Two dials and a rocker switch sit one above the other on a scrubber's console. They need a light strip behind them that marks them as one group.

Zero is the rocker's centre, x forward and z up. The dials are at z 51 and 103, both at x 0, in 22 mm holes with nuts behind. The rocker's frame is 26 mm square. It snaps into a 20 × 20 mm opening in the 2 mm steel console side, and its catches are made for 4 mm of sheet in all. Relaxed, the catches spread to 21 mm across x.

A lamp limits you at x −32. Forward you are free to x 45, downward to z −31 and upward to z 135. Hands are often wet. Make 200 a year.

The rocker decides the thickness: its catches grip 4 mm, the console side is 2 mm, so the strip is 2 mm. I use aluminium 5052, laser cut and powder coated white, which doesn't rust where wet fingers wear it.

The strip is 52 mm wide and 154 mm high, from z −28 to 126, with 3 mm corners. The rocker's frame keeps 13 mm of margin at each side.

The rocker's opening is 22 mm wide and 20 mm high. The extra width matters: the catches, 21 mm across, must open behind the steel and not jam in the softer strip. The frame still covers the opening by 2 mm at each side. The dials have 22.3 mm holes, and their nuts clamp the strip to the console, so it needs no screws.

The part in CadQuery (millimetres):

```python
"""Dial plate, drawn where it sits on the robot: the rocker's centre, the brief's zero, is at x -496, z 612. The back lies on the console side at y -130, and the front faces -y."""

import cadquery as cq

CONSOLE_HALF = 130
DIALS = [(-496, 715), (-496, 663)]
ROCKER_AT = (-496, 612)
THICKNESS = 2

SIDE = cq.Workplane("XZ", origin=(0, -CONSOLE_HALF, 0))

panel = (
    SIDE.moveTo(ROCKER_AT[0], (584 + 738) / 2)
    .rect(52, 738 - 584)
    .extrude(THICKNESS)
    .edges("|Y")
    .fillet(3)
)

dials = SIDE.pushPoints(DIALS).circle(22.3 / 2).extrude(THICKNESS)
rocker = SIDE.moveTo(*ROCKER_AT).rect(22, 20).extrude(THICKNESS)

result = panel.cut(dials).cut(rocker)
```
